- Job: the loose lid on top of a household robot. The owner lifts it off by hand to reach the dust bin and the power switch.
- It lies in a recess of the white shell: 239 x 105 mm, corner radius 20.5, 4 mm deep. Its top must end level with the shell.
- Datum: the middle of the recess floor.
- Two disc magnets, 6 mm across and 2 thick, lie flush in that floor at 104 mm to the left and right. Each needs a partner of the same size directly above it.
- Things stand up from the floor, all at least 10 mm inside the recess edge: the bin's grip and catches by 0.8 mm, the switch's lever by 1.1 mm.
- Load: its own weight and daily handling.
- Environment: indoors, dust, wiped with a damp cloth.
- 200,000 a year.

The panel must lie flush, clear what stands up beneath it, and come off with a fingernail.

I mould it in ABS, which gives a good visible face, in a plain two-plate mould gated on the rim. It measures 238 x 104 mm at the foot, so it drops in with about 0.5 mm all round.

Only a 3 mm rim and the magnet bosses rest on the recess floor. Inside the rim the underside is 1.6 mm higher, which clears the 1.1 mm lever by 0.5 mm. That leaves a plate 2.4 mm thick. With the underside only 1.2 mm up, the lever would have 0.1 mm. That is less than the scatter of two mouldings and a switch, so the panel might ride on the lever and rock.

Each magnet sits in a 6 mm pocket, 2 mm deep, inside a 9 mm boss. There are still 2 mm of plastic above it, and it meets its partner face to face.

The sides lean in by 2° and the top edge has a 1.5 mm chamfer. Together they open the gap to about 2.1 mm at the top, but a nail finds no hold there: the chamfer and the sides face upward, and the foot stands on the recess floor, 4 mm down. So a notch goes right through the edge at the left end, 20 mm wide and 12 mm deep, with its middle 18 mm behind the magnet's. It cuts through the rim and stays 5.4 mm clear of the boss, so a nail can reach under the plate and lift. Dust that falls into the notch lands on the recess floor, where a cloth reaches it.

The part in FreeCAD (millimetres):

```python
"""Top panel, the right way up. The middle of the recess floor lies at (0, 4, 91)."""

import math

import FreeCAD as App
import Part
from FreeCAD import Vector

DRAFT = 1
SIDES = (1, -1)  # left, right
HEIGHT = 95
PANEL_X, PANEL_Y0, PANEL_Y1, PANEL_R, PANEL_Z = 119, -48, 56, 20, 91
MAGNETS = [(s * 104, 4) for s in SIDES]
NOTCH_Y, NOTCH_W, NOTCH_L = 22, 20, 12  # middle, width and depth of the fingernail's notch, clear of the left magnet's boss


def rect(x0, x1, y0, y1, r, z):
    up = Vector(0, 0, 1)
    return Part.Wire([
        Part.makeLine(Vector(x0 + r, y0, z), Vector(x1 - r, y0, z)),
        Part.makeCircle(r, Vector(x1 - r, y0 + r, z), up, 270, 360),
        Part.makeLine(Vector(x1, y0 + r, z), Vector(x1, y1 - r, z)),
        Part.makeCircle(r, Vector(x1 - r, y1 - r, z), up, 0, 90),
        Part.makeLine(Vector(x1 - r, y1, z), Vector(x0 + r, y1, z)),
        Part.makeCircle(r, Vector(x0 + r, y1 - r, z), up, 90, 180),
        Part.makeLine(Vector(x0, y1 - r, z), Vector(x0, y0 + r, z)),
        Part.makeCircle(r, Vector(x0 + r, y0 + r, z), up, 180, 270),
    ])


def block(outline, a, b, lean=DRAFT):
    """A rounded rectangle (x0, x1, y0, y1, r) raised from a to b along z: true to size at a, and drafted by lean toward b."""
    x0, x1, y0, y1, r = outline
    d = abs(b - a) * math.tan(math.radians(lean))
    return Part.makeLoft([rect(x0, x1, y0, y1, r, a), rect(x0 + d, x1 - d, y0 + d, y1 - d, r - d, b)], True, True)


def panel_outline(by=0):
    return (-PANEL_X - by, PANEL_X + by, PANEL_Y0 - by, PANEL_Y1 + by, PANEL_R + by)


def make_top_panel():
    p = block(panel_outline(), PANEL_Z, HEIGHT, 2)
    p = p.makeChamfer(1.5, [e for e in p.Edges if e.CenterOfMass.z > HEIGHT - 0.01])
    p = p.cut(block(panel_outline(-3), PANEL_Z, HEIGHT - 2.4, 2))  # clears the switch's lever

    boss_h = HEIGHT - 2.4 - PANEL_Z
    boss_r = 9 / 2 - boss_h * math.tan(math.radians(DRAFT))
    p = p.multiFuse([Part.makeCone(boss_r, 9 / 2, boss_h, Vector(x, y, PANEL_Z)) for x, y in MAGNETS]).removeSplitter()
    for x, y in MAGNETS:
        p = p.cut(Part.makeCylinder(6 / 2, 2, Vector(x, y, PANEL_Z)))

    notch = (PANEL_X - NOTCH_L, PANEL_X + 6, NOTCH_Y - NOTCH_W / 2, NOTCH_Y + NOTCH_W / 2, 4)
    p = p.cut(block(notch, HEIGHT, PANEL_Z))  # lets a nail under the plate
    return p.removeSplitter()


result = make_top_panel()
Part.show(result)
```
